A ball screw is driven by a toothed belt from a servo lying beside it. One plate at the end of the module holds both. Three go into each machine, 300 a year, and in one of them the motor lies on the other side. Datum: the screw's axis.

- **Bearing block:** M5 threads at ±35 mm across and ±22 mm up. Its 32 mm bearing is flush with the face, and the plate must hold the outer ring in against 2,000 N. The screw's lock nut, 24.2 mm across its corners, stands 7 mm out of the face and turns inside the plate.
- **Servo:** 126.7 mm to the side, on the block's side of the plate. 60 mm flange, 50 mm pilot, plain holes for M5 on a 70 mm circle. Its screws pass through the plate into a loose 5 mm nut plate on the belt's side. It must move ±2 mm to tension the belt.
- **Belt:** pulls with up to 400 N, 24 mm from the motor's face.
- **Cover:** 1.5 mm sheet slips over the plate's edges, with M4 screws at each end, 13 and 25 mm above the axis.
- **Room:** the mounting surface lies 43 mm below the axis.

One plate does three jobs: it closes the bearing, carries the motor and holds the belt cover. Milling it from 10 mm 6061-T6 keeps both axes in one piece.

The hole over the bearing is 27 mm, so a 2.5 mm lip holds the 32 mm outer ring. The 2,000 N spreads over four M5 screws, 500 N each.

The motor's pilot and its four screws sit in slots with 4 mm of travel, so the whole motor slides to tension the belt. The narrowest place is beside the pilot's opening, where 24.6 mm of width remains. The belt's 400 N acts 19 mm from mid-plate: 7.6 N m on 24.6 x 10²/6 = 410 mm³, or 19 MPa. The bearing bends the plate harder. Half its push, 1,000 N, acts 9.4 mm from the axis and is held by screws 35 mm out: 25.6 N m on the 48 mm beside the 27 mm hole, 48 x 10²/6 = 800 mm³, or 32 MPa. 6061-T6 yields at about 240 MPa.

All holes and slots go straight through and the cover's M4 threads sit at mid-thickness, so the plate can be turned over for the opposite hand.

It measures 240 x 75 mm. Its lower edge is 41 mm below the axis, which leaves 2 mm for the cover's sheet.

CAD program (CadQuery, mm):

```python
"""Motor plate. Holds the fixed bearing in; the motor slides in its slots to tension the belt. Turned over, it serves the module whose motor lies on the other side.
The screw's axis runs along x at y = 0, z = 43; z = 0 is the mounting surface, and x = 0 is mid-thickness."""

import math
import cadquery as cq


def pm(half, middle=0):
    """The two values half to either side of middle."""
    return (middle - half, middle + half)


def grid(firsts, seconds):
    return [(a, b) for a in firsts for b in seconds]


def polar(circle, angles, centre=(0, 0)):
    return [(centre[0] + circle / 2 * math.cos(math.radians(a)), centre[1] + circle / 2 * math.sin(math.radians(a))) for a in angles]


CLEAR = {3: 3.4, 4: 4.5, 5: 5.5, 6: 6.6, 8: 9}  # ISO 273 medium
CORNERS = (45, 135, 225, 315)
WIDE = dict(axis=43, bearing=(15, 32, 18))
BELT = dict(centres=126.7)  # HTD 390-5M-15
MOTOR_PLATE = dict(t=10, y=(-60, 180), z=(2, 77), slot=2, cover_screws=(56, 68))
SERVO_60 = dict(pilot=50, circle=70)

PLATE_SCREWS = grid(pm(35), pm(22, WIDE["axis"]))
MOTOR_AT = (BELT["centres"], WIDE["axis"])
MOTOR_SCREWS = polar(SERVO_60["circle"], CORNERS, MOTOR_AT)

t, y, z = MOTOR_PLATE["t"], MOTOR_PLATE["y"], MOTOR_PLATE["z"]
travel = 2 * MOTOR_PLATE["slot"]
pilot = SERVO_60["pilot"] + 0.4

plate = (
    cq.Workplane("YZ", origin=(0, sum(y) / 2, sum(z) / 2))
    .box(y[1] - y[0], z[1] - z[0], t)
    .edges("|X")
    .fillet(3)
)
plate = (
    plate.copyWorkplane(cq.Workplane("YZ", origin=(-t / 2, 0, 0)))
    .pushPoints([(0, WIDE["axis"])])
    .circle((WIDE["bearing"][1] - 5) / 2)
    .cutBlind(t)
    .pushPoints(PLATE_SCREWS)
    .circle(CLEAR[5] / 2)
    .cutBlind(t)
    .pushPoints([MOTOR_AT])
    .slot2D(travel + pilot, pilot)
    .cutBlind(t)
    .pushPoints(MOTOR_SCREWS)
    .slot2D(travel + CLEAR[5], CLEAR[5])
    .cutBlind(t)
)
for end, depth in ((y[0], -12), (y[1], 12)):
    plate = (
        plate.copyWorkplane(cq.Workplane("XZ", origin=(0, end, 0)))
        .pushPoints(grid([0], MOTOR_PLATE["cover_screws"]))
        .circle(4 / 2)
        .cutBlind(depth)
    )

result = plate
```
